A stepping motor's rotor has two toothed cores, each 12.5 mm long, built from 24 of these sheets, of which 1,440,000 are needed a year, and one end sheet, which has through holes for the last pegs. The cores turn in a stator bore of 52.16 mm whose teeth are 1.38 mm wide at a pitch of 7.2 degrees, with about 0.035 mm of sideways shift, and a ring magnet of 48 mm outside and 20 mm inside diameter bears on one end of each core. The cores press on to knurled shaft seats whose crests stand at 18.25 mm, share a holding torque of 3.1 N m, must stay together as stacks before pressing, and have to be set half a tooth pitch apart on the shaft, where they are then ground outside, true to its journals.

The stator's 7.2 degree pitch fixes 50 teeth. Ground to 52 mm outside, they are 1.37 mm wide, matched to the stator's, and leave a 0.08 mm gap, more than twice the expected shift.

The grooves are 1.9 mm wide and, after grinding, 1.4 mm deep with round roots. The roots lie at a radius of 24.6 mm, just outside the magnet's 24 mm, so the magnet feeds solid steel and does not face the open grooves.

At this volume the sheet is stamped, from 0.5 mm M400-50A. Its outside is 52.2 mm, which leaves 0.1 mm a side for the grinding: the same cut on a sheet of 52 mm would take the cores under size and widen the gap to 0.18 mm. The end sheet is ground in the same pass, and its designer is asked for the same 52.2 mm. Four half-sheared pegs, 2.5 mm across, press into the next sheet and hold the core together until it is on the shaft. The 18 mm bore lets the knurl's crests bite 0.125 mm a side and carry the torque. Two 3 mm holes, 30 mm apart, take the pins of the press fixture, which sets one core half a pitch from the other.

The part in CadQuery (millimetres):

```python
"""Rotor lamination."""

import cadquery as cq

SHEET = 0.5
ROTOR_TEETH = 50
TOOTH_ANGLE = 360 / ROTOR_TEETH
GROOVE_W = 1.9  # leaves teeth of 0.42 pitch
ROTOR_GROOVE_DEPTH = 1.4
ROTOR_D = 52  # as ground on the shaft
GRINDING_STOCK = 0.1  # a side; the groove roots are stamped to their final place
INTERLOCK_D = 2.5
INTERLOCK_H = 0.25
INTERLOCK_GRIP = 0.02  # holds a core together until the shaft does
ROTOR_INTERLOCK = 19
INDEX_D = 3  # the press fixture's pins clock the cores by these holes
INDEX_PITCH = 30
CORE_BORE = 18

INDEX_HOLES = [(INDEX_PITCH / 2, 0), (-INDEX_PITCH / 2, 0)]


def rotor_sheet():
    grooves = (
        cq.Workplane("XY")
        .polarArray(ROTOR_D / 2, TOOTH_ANGLE / 2, 360, ROTOR_TEETH)
        .slot2D(2 * ROTOR_GROOVE_DEPTH, GROOVE_W)
        .extrude(SHEET)
    )
    return (
        cq.Workplane("XY")
        .circle(ROTOR_D / 2 + GRINDING_STOCK)
        .circle(CORE_BORE / 2)
        .pushPoints(INDEX_HOLES)
        .circle(INDEX_D / 2)
        .extrude(SHEET)
        .cut(grooves)
    )


def interlocks(diameter, z):
    return (
        cq.Workplane("XY", origin=(0, 0, z))
        .polarArray(ROTOR_INTERLOCK, 45, 360, 4)
        .circle(diameter / 2)
        .extrude(INTERLOCK_H)
    )


result = (
    rotor_sheet()
    .cut(interlocks(INTERLOCK_D - INTERLOCK_GRIP, 0))
    .union(interlocks(INTERLOCK_D, SHEET))
)
```
